Please design the diesel tank of a driverless sprayer: 25 litres, vented, 200 a year. It stands on a flat deck in a tunnel, beside a water tank, and is held down by two 30 mm steel straps that run over both tanks.

The room is 250 wide, 645 long and 255 high, straps included. The tunnel's upper corner on the outer side is rounded with a radius of 125.

Positions are from the middle of the tank's footprint; "inward" is toward the machine's centre line. The deck is open for an outlet fitting 60 inward and 145 to the rear, and for a return fitting 60 inward and 75 to the rear. Both need 16 mm holes. A level sensor enters the front end, 60 inward and 54 above the deck, through a 32 mm hole. The filler neck needs 40 mm, and the tank breathes through a valve in its cap. It is filled from the front, with the neck 30 degrees above level. The tank must not rust, nor leak when the machine shakes.

The tank must neither rust nor leak, so for 200 a year I mould it rotationally in HDPE: the mould is cheap, and the tank comes out closed, without a seam to leak. The process wants an even wall and round edges, so the wall is 5 mm and the edges have a radius of 26.

Outside it is 224 × 635 × 232 mm. The inside holds about 28 litres, which leaves some 3 litres of air over the 25.

Both long upper edges are bevelled by 36 mm. On the outer side this gives the strap room under the tunnel's rounded corner, and bends it twice by 45 degrees instead of once by 90. At the front, the upper part of the end wall leans back by 30 degrees, so that the neck sits square on a flat face and points at the person filling. The four holes are drilled after moulding.

The model, in CadQuery:

```python
"""Fuel tank."""

import math
import cadquery as cq

PORT_D = 32
SMALL_TANK_Y, SMALL_TANK_H, SMALL_TANK_R, SMALL_TANK_WALL, SMALL_TANK_BEVEL = (-1085, -450), 232, 26, 5, 36
FILLER_RISE = 30
FILLER_FOOT = 146
FILLER_UP = 40
FUEL_X = (96, 320)
SIDES = (1, -1)  # left, right


def sin(degrees):
    return math.sin(math.radians(degrees))


def cos(degrees):
    return math.cos(math.radians(degrees))


def spot(at, way):
    """A place whose z points that way."""
    return cq.Plane(origin=at, normal=way)


def drill(body, place, d, depth, above=1):
    """A hole from above the place down to depth under it."""
    return body.cut(cq.Workplane(place).workplane(offset=-depth).circle(d / 2).extrude(depth + above))


def trim(body, at, outward, wall=0):
    """Takes off what lies beyond a plane, and one wall more."""
    beyond = cq.Workplane(spot(at, outward)).workplane(offset=-wall).rect(2000, 2000).extrude(500)
    return body.cut(beyond)


SMALL_FILLER = spot(
    (0, (SMALL_TANK_Y[0] - SMALL_TANK_Y[1]) / 2 + FILLER_UP * sin(FILLER_RISE), FILLER_FOOT + FILLER_UP * cos(FILLER_RISE)),
    (0, -cos(FILLER_RISE), sin(FILLER_RISE)),
)  # it points forward and up, out of the tunnel
FUEL_SENSOR = spot((-60, (SMALL_TANK_Y[0] - SMALL_TANK_Y[1]) / 2, 54), (0, -1, 0))
FUEL_OUTLET, FUEL_RETURN = (spot((x, y, 0), (0, 0, -1)) for x, y in ((-60, 145), (-60, 75)))
FUEL_PORTS = [(SMALL_FILLER, 40), (FUEL_OUTLET, 16), (FUEL_RETURN, 16), (FUEL_SENSOR, PORT_D)]


def small_tank_body(width, wall=0):
    body = cq.Workplane("XY", origin=(0, 0, SMALL_TANK_H / 2)).box(
        width - 2 * wall, SMALL_TANK_Y[1] - SMALL_TANK_Y[0] - 2 * wall, SMALL_TANK_H - 2 * wall
    )
    body = trim(body, SMALL_FILLER.origin, SMALL_FILLER.zDir, wall)
    for side in SIDES:
        body = trim(body, (side * width / 2, 0, SMALL_TANK_H - SMALL_TANK_BEVEL), (side, 0, 1), wall)
    return body.edges().fillet(SMALL_TANK_R - wall)


span = FUEL_X
ports = FUEL_PORTS

tank = small_tank_body(span[1] - span[0]).cut(small_tank_body(span[1] - span[0], SMALL_TANK_WALL))
for place, d in ports:
    tank = drill(tank, place, d, 10)

result = tank
```
